Inside a three-drawer cabinet, two uprights on each side wall carry the drawer slides. The front ones also guide the flat bars of an interlock. Depths are from the wall's inner face, heights from the middle slide's screw.

- Slides: 51 mm high, mounted flat on a face 26.2 mm deep, one M4 screw per slide at 0 and ±307 mm. Nothing may stand proud under them.
- An open drawer loads a front screw with 470 N down, a rear one with 220 N up.
- Bars: 24 mm wide, 2.5 mm thick, on a face 18.2 mm deep, centred 32 mm ahead of the slide screws. Their M4 guide screws sit at -345.4, -115.1, -38.4, 191.9, 268.6 and 422.1 mm, and stand 5.5 mm off that face.
- Room: 61 mm ahead of the slide screws, 460 mm up and down.
- One part should serve left and right, front and rear.
- 80,000 a year, painted.

Two mounting faces at different depths suggest a stepped hat section, folded from one strip of 1.2 mm DC01. The crown, 36 mm wide, carries the slides. The ledge beside it is 28 mm wide for the 24 mm bars and lies 8 mm lower, so guide screws standing 5.5 mm high stay clear of the slides' plane. Flanges of 14 mm are spot welded to the wall. The front one ends 60 mm ahead of the slide screws, within the room.

The sheet is too thin for an M4 thread, so rivet nuts go in. On the crown each sits in a 0.5 mm dimple that sinks its head under the slide. The worst screw load bears on the sheet with 470 / (6 x 1.2) = 65 MPa.

The ledge has twelve holes at 76.75 mm, symmetrical about the middle. Turned end for end, the same upright fits the other wall. It is pierced, dimpled and blanked, then folded from the edges inward.

CAD program (OpenSCAD, mm):

```openscad
// Upright.

$fn = 96;

PANEL_T = 0.8;
FRAME_T = 1.2;
NUT_HEAD_H = 0.5;
NUT_HOLE = 6.15;  // its hole, 6 once coated
NUT_SEAT = 11;  // the dimple that sinks its head under a slide
WIDTH = 902;
HEIGHT = 1000;
FLOOR_GAP = 4;
TOP_RAIL = 28;
BASE_RAIL = 44;
SPOT_FLANGE = 14;
WALL_X = WIDTH / 2 - PANEL_T;
DECK_Z = FLOOR_GAP + BASE_RAIL;
GAP = 3;
PITCH = (HEIGHT - TOP_RAIL - DECK_Z - GAP) / 3;
SLIDE_X = 424;
SLIDE_Y = 38;
CASE_HOLES = [37, 363];
UPRIGHT_L = 880;
UPRIGHT_W = 36;
LEDGE_W = 28;
LEDGE_STEP = 8;
UPRIGHT_Y = [for (y = CASE_HOLES) SLIDE_Y + y];
LEDGE_X = SLIDE_X + LEDGE_STEP;
BAR_Y = UPRIGHT_Y[0] - UPRIGHT_W / 2 - LEDGE_W / 2;
GUIDE_HOLES = 12;  // an upright's row of holes serves both sides
GUIDE_PITCH = PITCH / 4;
eps = 0.01;

crown = SLIDE_X - WALL_X;
ledge = LEDGE_X - WALL_X;
half = UPRIGHT_W / 2;
front = -half - LEDGE_W;

// the two sides of the folded sheet
face = [[-FRAME_T, half + SPOT_FLANGE], [-FRAME_T, half], [crown, half], [crown, -half],
        [ledge, -half], [ledge, front], [-FRAME_T, front], [-FRAME_T, front - SPOT_FLANGE]];
back = [[0, half + SPOT_FLANGE], [0, half - FRAME_T], [crown + FRAME_T, half - FRAME_T],
        [crown + FRAME_T, -half + FRAME_T], [ledge + FRAME_T, -half + FRAME_T],
        [ledge + FRAME_T, front + FRAME_T], [0, front + FRAME_T], [0, front - SPOT_FLANGE]];
inside = [face[1], back[2], back[3], face[4], back[5], face[6]];
outside = [back[1], face[2], face[3], back[4], face[5], back[6]];

function has(points, p) = len([for (q = points) if (q == p) q]) > 0;

function bend_radius(p) = has(inside, p) ? FRAME_T : has(outside, p) ? 2 * FRAME_T : 0;

// The arc that rounds the square corner b between its neighbours a and c.
function bend(a, b, c, r) =
    let (u = (a - b) / norm(a - b), v = (c - b) / norm(c - b), steps = $fn / 4)
    [for (i = [0 : steps])
        let (t = 90 * i / steps)
        b + r * (u * (1 - sin(t)) + v * (1 - cos(t)))];

// One side of the sheet, with its bends rounded.
function folded(side) = [
    for (i = [0 : len(side) - 1])
        let (r = bend_radius(side[i]))
        each r > 0 ? bend(side[i - 1], side[i], side[i + 1], r) : [side[i]]
];

function reversed(points) = [for (i = [len(points) - 1 : -1 : 0]) points[i]];

module sheet() {
    linear_extrude(UPRIGHT_L, center = true)
        polygon(concat(folded(face), reversed(folded(back))));
}

module at_nuts() {
    for (z = [-PITCH, 0, PITCH])
        translate([crown, 0, z]) rotate([0, 90, 0]) children();
}

// The cone of a dimple, its wide end run on by eps.
module seat() {
    translate([0, 0, -eps])
        cylinder(h = NUT_HEAD_H + eps, r1 = NUT_SEAT / 2 + NUT_HEAD_H + eps, r2 = NUT_SEAT / 2);
}

module bore(depth) {
    translate([0, 0, -eps]) cylinder(h = depth + 2 * eps, d = NUT_HOLE);
}

module guides() {
    for (i = [0 : GUIDE_HOLES - 1])
        translate([ledge, BAR_Y - UPRIGHT_Y[0], (i - (GUIDE_HOLES - 1) / 2) * GUIDE_PITCH])
            rotate([0, 90, 0]) bore(FRAME_T);
}

difference() {
    union() {
        sheet();
        // pierced dimples, raised from the sheet's face
        at_nuts() translate([0, 0, FRAME_T]) seat();
    }
    at_nuts() {
        seat();
        bore(FRAME_T + NUT_HEAD_H);
    }
    guides();
}
```
